Four of these carry the two plastic hulls of a survey boat on its bridge, 80 a year. An M6 bolt through the part is tightened to 8 kN, and none of that may reach the plastic.

Distances run outboard from the face that the bolt draws against the bridge:
- The plastic housing has a 32.4 mm recess with its floor at 8 mm, then a 16 mm bore to 117.4 and a 12 mm bore to 124.6.
- The bolt's washer, 17 mm across with a 6.4 hole, must sit at 125.
- At zero the part meets either a plate with a 6.6 mm hole, or a 15.5 mm bush with a 30 mm thrust washer round it.

The hull's roll puts 24 N m on each. Lake spray.

This is a spacer for the bolt and an axle for the hull at once. I turn it from 6061-T6 bar and anodise it against the spray.

At 125 mm it stands 0.4 mm proud of the plastic, so the washer lands on metal. The nose is 11.8 mm across with a 6.6 mm bore. After its 0.3 mm chamfer 64 mm² remain, and 8 kN gives 124 MPa against a yield of 240.

The foot is a 32 mm flange, 8 thick. On the flat plate the bolt's 8 kN, acting at nearly 16 mm, resists about 125 N m before the foot tips, five times the roll. The flange also covers the thrust washer.

The body is 15.8 mm across. At the foot, roll adds 66 MPa to 55 from the clamp. The first 90 mm are bored to 8 mm, so that only the last 35 mm need the close 6.6 bore.

The model, in CadQuery:

```python
"""Bolt tube. The bolt draws its foot with 8 kN against the fore leg or the aft slip bush; it stands out as a pin that takes the hull's roll at both its sides."""

import cadquery as cq

CLEAR = {2.5: 2.9, 3: 3.4, 4: 4.5, 5: 5.5, 6: 6.6}  # clearance holes
SMALL_CHAMFER = 0.3
HULL_W = 130
TUBE_D, TUBE_FOOT, TUBE_NOSE, TUBE_STEP, TUBE_PLAY = 16, 32, 12, 8, 0.2
TUBE_BORE, TUBE_BORE_L = 8, 90
BOLT_SEAT = 55
LEG_GAP = 5
TUBE_L = BOLT_SEAT + HULL_W / 2 + LEG_GAP

result = (
    cq.Workplane("XY")
    .circle(TUBE_FOOT / 2)
    .extrude(TUBE_STEP)
    .faces("<Z").edges().chamfer(SMALL_CHAMFER)
    .faces(">Z").workplane()
    .circle((TUBE_D - TUBE_PLAY) / 2)
    .extrude(TUBE_L - 2 * TUBE_STEP)
    .faces(">Z").edges().chamfer(SMALL_CHAMFER)
    .faces(">Z").workplane()
    .circle((TUBE_NOSE - TUBE_PLAY) / 2)
    .extrude(TUBE_STEP)
    .faces(">Z").edges().chamfer(SMALL_CHAMFER)
    .faces("<Z").workplane()
    .cboreHole(CLEAR[6], TUBE_BORE, TUBE_BORE_L)
)
```
